A drone's camera gimbal hangs from this plate, which itself hangs on four soft rubber balls. Measure from the middle of the ball pattern, y rearward. The balls stand at (±32, ±32); each has a neck 9 mm across with a groove 1.6 mm wide, and a lip 14 mm across that snaps through from above. The gimbal's hanger meets the underside with two M3 threads at y = -6.5 and 3 and two 2.5 mm dowels at y = -12.75 and -2, all on x = 0. It must keep its heading within 0.3°. A circuit board of 50 x 44 mm hangs below on M2 screws at x = ±20, y = 14 and 50. Everything below weighs about 0.3 kg, centred about 11 mm behind the pattern's middle, and lands at three times its weight. 4,000 are needed a year.

The balls' grooves fix the thickness at 1.6 mm, a standard laminate size. I use FR4, drilled and routed: it is stiff, light and insulating beside a circuit board, and a flat part needs no mould.

The shape follows the loads. Two bars 13 mm wide cross in a 44 mm square panel and end in round eyes of 9.5 mm radius. Each eye leaves 5 mm of material round its 9 mm hole, so the ball's lip has a full ring to rest on. On landing the rear eyes take about 3.0 N each. If the bar alone carried that over the 14 mm from the panel's corner, it would see 42 N mm on 5.5 mm³, or 8 MPa.

A tongue 48 mm wide runs back to the board's four 2.2 mm holes. The hanger's screws get 3.4 mm clearance holes, because the dowels are meant to do the aligning. Their holes are 2.55 mm, and 0.05 mm of play over a pitch of 10.75 mm allows 0.27° of heading error. That leaves almost nothing for the drill: at the usual ±0.05 mm for holes in FR4 the play could reach 0.10 mm and the error 0.53°, which is too much. Reaming would not save it: 0.3° is 0.056 mm over that pitch, so even at 2.55 mm only 0.006 mm is left for the holes' places, and drilling can put each out by 0.05 mm. As drawn, the plate misses the need. The two holes must be opened to 2.8 mm, and the heading set in a jig while the hanger's screws are tightened. The jig holds the hanger straight and pins the plate by two ball holes 64 mm apart, where 0.05 mm at each turns it by only 0.09°. Epoxy filled in round the dowels then keeps the heading.

The model, in OpenSCAD:

```openscad
// Lower damper plate. The origin lies on its underside, 15 mm behind the middle of the ball pattern; y points rearward.

$fn = 96;

GIMBAL = [0, -24, 65];
DAMPER_SQUARE = 64;
DAMPER_Y = -15;
DAMPER_NECK = 9;
PLATE_THICK = 1.6;
EYE_R = 9.5;
PLATE_BAR = 13;
PLATE_PANEL = 44;
PLATE_FILLET = 2;
HANGER_SCREWS = [2.5, 12];
HANGER_DOWELS = [-3.75, 7];
DOWEL_HOLE = 2.55;
CONTROLLER = [50, 44, 1.2];
CONTROLLER_HOLES = [40, 36, 2.2];
CONTROLLER_AT = [0, 17, 118.2];
eps = 0.1;

// Where a board's screws stand.
function corners(holes, centre = [0, 0]) =
    [for (i = [-1, 1], j = [-1, 1]) [centre[0] + i * holes[0] / 2, centre[1] + j * holes[1] / 2]];

DAMPERS = corners([DAMPER_SQUARE, DAMPER_SQUARE], [0, DAMPER_Y]);

// Tongue (middle y, width, length) with round corners; the front one at +x reaches slightly further forward.
module tongue_plan(tongue) {
    r = PLATE_FILLET;
    x = tongue[1] / 2 - r;
    front = tongue[0] - tongue[2] / 2 + r;
    rear = tongue[0] + tongue[2] / 2 - r;
    hull()
        for (p = [[-x, rear], [x, rear], [-x, front], [x, front - r * (2 - sqrt(3))]])
            translate(p) circle(r);
}

// Four eyes on a cross, round a square panel with a tongue (middle y, width, length).
module damper_plate(tongue, holes) {
    difference() {
        linear_extrude(PLATE_THICK)
            offset(r = -PLATE_FILLET) offset(delta = PLATE_FILLET) {
                translate([0, DAMPER_Y]) {
                    square(PLATE_PANEL, center = true);
                    for (angle = [45, -45])
                        rotate(angle) square([DAMPER_SQUARE * sqrt(2), PLATE_BAR], center = true);
                }
                tongue_plan(tongue);
                for (p = DAMPERS)
                    translate(p) circle(EYE_R);
            }
        for (p = DAMPERS)
            translate([p[0], p[1], -eps]) cylinder(d = DAMPER_NECK, h = PLATE_THICK + 2 * eps);
        for (hole = holes)
            translate([hole[0][0], hole[0][1], -eps]) cylinder(d = hole[1], h = PLATE_THICK + 2 * eps);
    }
}

holes = [
    for (y = HANGER_SCREWS) [[0, GIMBAL[1] + y], 3.4],
    for (y = HANGER_DOWELS) [[0, GIMBAL[1] + y], DOWEL_HOLE],
    for (p = corners(CONTROLLER_HOLES, CONTROLLER_AT)) [p, CONTROLLER_HOLES[2]]
];

damper_plate([CONTROLLER_AT[1], CONTROLLER[0] - 2, CONTROLLER[1]], holes);
```
